Turning base and arms for the tilting head of a small camera vehicle. Datum: pan axis at the underside; x forward, y left; mm.
- It turns on a flat greased plate. Hub below: screw holes at (4.4, 5.9), (-4.4, -5.9); 3 x 2.5 pegs at (-4.6, 5.9), (4.6, -5.9); passage 8.6 x 5.
- Head: axis at z = 52.9, 27 wide, 21 high, x -23 to 29.5, edges bevelled 0.7; tilts 40° up, 20° down.
- The head's servo projects to the right: 11.6 collar to y = -15.95, with a gear cover behind it that swings along. Horn top at y = -20.15, arm 18 down, hub 7.2, tip 4.4.
- A cover closes the left side: upright at y 14 to 16, foot on z = 30.4, keel 8.5 wide and 6.5 deep, rear screw at y = -5, z = 27.
- Two flat leads run from the head's left side to the passage.
- Knock: 25 N sideways on the head.
- 10 a year.

The knock bends the arms, so they set the design. They are 13.6 mm wide and reach out to y = ±22. The right one is solid but for a blind recess for the servo's collar, gear cover and horn, where four crush ribs take up the horn's play. The left one must pass the leads, so it is wide open only near the tilt axis; below that, a 4.4 mm groove leaves it most of its section. With the knock at the head's top, 33 mm above the drum, it carries 25 x 33 / 61 = 13.5 MPa there.

The fork is printed upright in PETG, which puts that stress across the layers. Nine perimeters make the arms nearly solid.

The drum is 28.4 mm across. Its 8 mm floor takes the hub's screws, and the cavity above closes at about 45° without support. Front and rear, its top slopes away. A flat top would leave the head's rear corner only 0.1 mm at 40° up; the slope gives it 2.8 mm.

CAD program (CadQuery, mm):

```python
"""Fork. Drum and both arms; origin in the middle of the drum's underside."""

import math
import cadquery as cq

WALL = 2.4
SLIP = 0.15  # a side, where one print is pushed into another
LEAD_IN = 0.4
RUN = 0.4  # running gap
RIB_D, RIB_CRUSH = 1.6, 0.05  # ribs that are crushed against a servo or a horn
SMALL = (2.2, 1.9, 2.5, 4.8)
PEG_SLOT = 0.6  # the second of two pegs stands in a slot, so much longer than wide
PEG_D, PEG_H = 3, 2.5
DECK_Z = 76
PLATE_T = 1.6
PLATE_TOP = DECK_Z + PLATE_T
SERVO_UP = 6.8
SERVO_COLLAR = 11.6
SERVO_COLLAR_H = 4
SPLINE_H = 3
SPLINE_TOP = SERVO_UP + SERVO_COLLAR_H + SPLINE_H
HORN_TOP, HORN_T, HORN_HUB, HORN_TIP = SPLINE_TOP + 1.2, 1.5, 7.2, 4.4
TILT_HORN = 18
FORK_Z = PLATE_TOP  # the drum stands on the turret base, which is its greased thrust face
HUB_SCREWS = [(4.4, 5.9), (-4.4, -5.9)]
HUB_PEGS = [(-4.6, 5.9), (4.6, -5.9)]
PLUG_WAY = (8.6, 5)
DRUM_D, DRUM_H, DRUM_SLOPE = 28.4, 30.4, 8.8
ARM_W, ARM_IN, ARM_OUT, ARM_FOOT = 13.6, 14, 22, 8.6
ARM_BOSS_R, ARM_BOSS_T = 9.3, 2
CHANNEL_W, CHANNEL_FLOOR, GROOVE_W, GROOVE_FLOOR = 8.8, 20, 4.4, 18.4
COVER_UP_T = 2
COVER_SCREW = (-6.6, -5, DRUM_H - 3.4)
TILT_Z = 130.5
ARM_H = TILT_Z - FORK_Z
HEAD_W = 27
HEAD_WALL = 1.4
HEAD_IN = HEAD_W / 2 - HEAD_WALL
TILT_SERVO_Y = SERVO_UP + SLIP - HEAD_IN
UP = (0, 0, 1)
DOWN = (0, 0, -1)
FORE = (1, 0, 0)
AFT = (-1, 0, 0)
LEFT = (0, 1, 0)
RIGHT = (0, -1, 0)


def both(size):
    return -size / 2, size / 2


def rod(d, at, way, length, end=None):
    """A cylinder, or a cone to the diameter end, from a point along a direction."""
    at, way = cq.Vector(at), cq.Vector(way)
    if end:
        return cq.Workplane(obj=cq.Solid.makeCone(d / 2, end / 2, length, at, way))
    return cq.Workplane(obj=cq.Solid.makeCylinder(d / 2, length, at, way))


def bore(d, at, way, depth):
    """A hole with a lead-in at its mouth."""
    return rod(d, at, way, depth).union(rod(d + 2 * LEAD_IN, at, way, LEAD_IN, end=d))


def peg_slot(d, pegs, depth):
    """A slot in the underside for the second of two pegs; it points at the first, and has a lead-in."""
    (x0, y0), (x1, y1) = pegs
    mouth = cq.Workplane(cq.Plane(origin=(x1, y1, 0), xDir=(x1 - x0, y1 - y0, 0), normal=UP))
    wide = d + 2 * LEAD_IN
    lead_in = (
        mouth.workplane(offset=-LEAD_IN)
        .slot2D(PEG_SLOT + wide, wide)
        .extrude(2 * LEAD_IN)
        .faces(">Z")
        .edges()
        .chamfer(LEAD_IN)
    )
    return mouth.slot2D(PEG_SLOT + d, d).extrude(depth).union(lead_in)


def peg(d, at, way, length):
    """A locating peg with a chamfered tip."""
    tip = cq.Vector(at) + cq.Vector(way) * (length - LEAD_IN)
    return rod(d, at, way, length - LEAD_IN).union(rod(d, tip, way, LEAD_IN, end=d - 2 * LEAD_IN))


def crush_rib(touch, into, way, length):
    """A round rib with a lead-in at its end; it runs along way from the point touch of a part's face, and presses into that face."""
    return peg(RIB_D, cq.Vector(touch) - cq.Vector(into) * (RIB_D / 2 - RIB_CRUSH), way, length)


def prism(points, plane, span):
    """A polygon on a plane, extruded between two distances from it."""
    return (
        cq.Workplane(plane)
        .workplane(offset=min(span))
        .polyline(points)
        .close()
        .extrude(abs(span[1] - span[0]))
    )


def horn_outline(reach, more=0.0):
    """A one-armed servo horn seen along its axis, the arm along x."""
    root, tip = HORN_HUB / 2 - 0.8 + more, HORN_TIP / 2 + more
    end = reach - HORN_TIP / 2
    return (
        cq.Sketch()
        .circle(HORN_HUB / 2 + more)
        .polygon([(0, -root), (end, -tip), (end, tip), (0, root), (0, -root)])
        .push([(end, 0)])
        .circle(tip)
        .reset()
        .clean()
    )


r, w, c = DRUM_D / 2, ARM_W / 2, CHANNEL_W / 2
split_y = ARM_IN + COVER_UP_T
horn_y = TILT_SERVO_Y - HORN_TOP

room = prism(
    [(-r, 8), (r, 8), (r, DRUM_H - 17), (c, DRUM_H - 7), (c, DRUM_H), (-c, DRUM_H), (-c, DRUM_H - 7), (-r, DRUM_H - 17)],
    "XZ",
    both(DRUM_D),
).intersect(rod(DRUM_D - 2 * WALL, (0, 0, 0), UP, DRUM_H))
# the left arm is hollow only at the trunnion; below it a narrow groove leaves it its strength
bay = [(split_y, ARM_H - 14), (CHANNEL_FLOOR, ARM_H - 10), (CHANNEL_FLOOR, ARM_H)]
room = (
    room.union(prism([(0, 8), (12, 8), (split_y, 12), *bay, (0, ARM_H)], "YZ", both(CHANNEL_W)))
    .union(prism([(12, 8), (GROOVE_FLOOR, 16), (GROOVE_FLOOR, ARM_H), (12, ARM_H)], "YZ", both(GROOVE_W)))
    .union(rod(CHANNEL_W, (0, 0, ARM_H), LEFT, CHANNEL_FLOOR))
)
# a notch to the rear, in which the leads lie while the cover slides in
room = room.union(
    prism([(ARM_IN, ARM_H), (GROOVE_FLOOR, ARM_H), (GROOVE_FLOOR, ARM_H + 4.6), (ARM_IN, ARM_H + 9)], "YZ", (-ARM_W, 0))
)

fork = cq.Workplane("XY").circle(r).extrude(DRUM_H).faces("<Z").edges().chamfer(RUN)
fork = fork.intersect(
    prism(
        [(-r, 0), (r, 0), (r, DRUM_H - DRUM_SLOPE), (w, DRUM_H), (-w, DRUM_H), (-r, DRUM_H - DRUM_SLOPE)],
        "XZ",
        both(2 * DRUM_D),
    )
)
foot = ARM_OUT - ARM_FOOT
fork = fork.union(
    prism(
        [
            (-foot, 0),
            (foot, 0),
            (ARM_OUT, ARM_FOOT),
            (ARM_OUT, ARM_H),
            (split_y, ARM_H),
            (split_y, DRUM_H),
            (-ARM_IN, DRUM_H),
            (-ARM_IN, ARM_H),
            (-ARM_OUT, ARM_H),
            (-ARM_OUT, ARM_FOOT),
        ],
        "YZ",
        both(ARM_W),
    )
)
for s in (-1, 1):  # round tops that flare toward the head
    fork = fork.union(
        rod(ARM_W, (0, s * ARM_OUT, ARM_H), (0, -s, 0), ARM_OUT - ARM_IN - ARM_BOSS_T, end=2 * ARM_BOSS_R)
    )
fork = fork.union(rod(2 * ARM_BOSS_R, (0, -ARM_IN, ARM_H), RIGHT, ARM_BOSS_T))
fork = fork.cut(room)

# right arm: room for the servo's collar and gear cover, and the horn's blind pocket
sunk = -ARM_IN - (TILT_SERVO_Y - SERVO_UP - SERVO_COLLAR_H) + 0.3
fork = fork.cut(bore(SERVO_COLLAR + 0.6, (0, -ARM_IN, ARM_H), RIGHT, sunk))
fan = [(11 * math.cos(math.radians(a)), ARM_H + 11 * math.sin(math.radians(a))) for a in (132, 160, 190, 220, 248)]
fork = fork.cut(prism([(0, ARM_H), *fan], "XZ", (ARM_IN, ARM_IN + sunk)))
fork = fork.cut(
    cq.Workplane(cq.Plane(origin=(0, horn_y, ARM_H), xDir=DOWN, normal=LEFT))
    .placeSketch(horn_outline(TILT_HORN, SLIP))
    .extrude(-ARM_IN - horn_y)
)
for s in (-1, 1):  # four ribs take the horn's play
    for wide, down in ((HORN_HUB, 0), (HORN_TIP, TILT_HORN - HORN_TIP / 2)):
        fork = fork.union(crush_rib((s * wide / 2, horn_y, ARM_H - down), (-s, 0, 0), LEFT, 2 * HORN_T))

# underside and rear
fork = fork.cut(cq.Workplane("XY").box(PLUG_WAY[0], PLUG_WAY[1], 8, centered=(True, True, False)))
for x, y in HUB_SCREWS:
    fork = fork.cut(bore(SMALL[1], (x, y, 0), UP, 6.5))
fork = fork.cut(bore(PEG_D + 2 * SLIP, (*HUB_PEGS[0], 0), UP, PEG_H + 0.5))
fork = fork.cut(peg_slot(PEG_D + 2 * SLIP, HUB_PEGS, PEG_H + 0.5))
fork = fork.cut(rod(SMALL[2], COVER_SCREW, FORE, 3)).cut(rod(SMALL[3], COVER_SCREW, AFT, 8))

result = fork
```
